240 a year, six for each machine: the horizontal bars in the side guard of an orchard work platform. Each runs between two parallel round posts of 33.7 mm diameter, whose axes are 1,167.3 mm apart and square to the bar. It is welded to both.

A hand pushes on it with 500 N in any direction. Sooner or later somebody will also stand on its middle, so allow 1,000 N downward there. The guard is coated in an oven after welding and then stays outdoors, so trapped air and water must be able to get out. People hold on to the bars, and their ends should leave no gap that a bead of weld can't close.

Standing on the bar is the harder case: 1,000 N × 1,134 mm / 4 = 283 N m over the free length between the posts. Tube 33.7 × 2.6 in S355 has a section modulus of 1,835 mm³, so the stress is 154 MPa. It also matches the posts and is easy to grip.

The bar is sawn from straight tube, and each end is notched to a 34 mm round, so it sits against the post. The notches must be parallel, so both are cut in one jig. The tips are cut off 10 mm short of the post's axis. This removes thin edges that would burn away, and the weld fills the small gap at the flanks.

Welding closes both ends, so a 5 mm hole in the underside, at mid-length, lets out hot air and later any water. It lies where the stress is highest, but the nominal stress is below half the yield.

The model, in CadQuery:

```python
"""Rung. It runs along z, about its middle, and its underside faces -y."""

import cadquery as cq

SIDES = (-1, 1)
SHIM = 3
RAIL_Y = 645
CHANNEL_W = 30
CHANNEL_T = 6
COMBI_H = 27
SIDE_PLAY = 0.5
WING_IN = RAIL_Y - CHANNEL_W - COMBI_H - SIDE_PLAY - CHANNEL_T
WING_Y = WING_IN + CHANNEL_W
TUBE_D = 33.7
TUBE_WALL = 2.6
NOTCH_D = 34
NOTCH_BACK = 10
POST_FOOT_T = 8
POST_FOOT_Y = WING_Y - SHIM
POST_Y = POST_FOOT_Y - POST_FOOT_T - TUBE_D / 2
NOTCH_OFF = (NOTCH_D - TUBE_D) / 2

rung = (
    cq.Workplane("XY")
    .workplane(offset=NOTCH_BACK - POST_Y)
    .circle(TUBE_D / 2)
    .circle(TUBE_D / 2 - TUBE_WALL)
    .extrude(2 * (POST_Y - NOTCH_BACK))
)

notches = (
    cq.Workplane("XZ", origin=(0, TUBE_D, 0))
    .pushPoints([(0, s * (POST_Y + NOTCH_OFF)) for s in SIDES])
    .circle(NOTCH_D / 2)
    .extrude(2 * TUBE_D)
)

vent = cq.Workplane("XZ").circle(5 / 2).extrude(TUBE_D)  # vent and drain

result = rung.cut(notches).cut(vent)
```
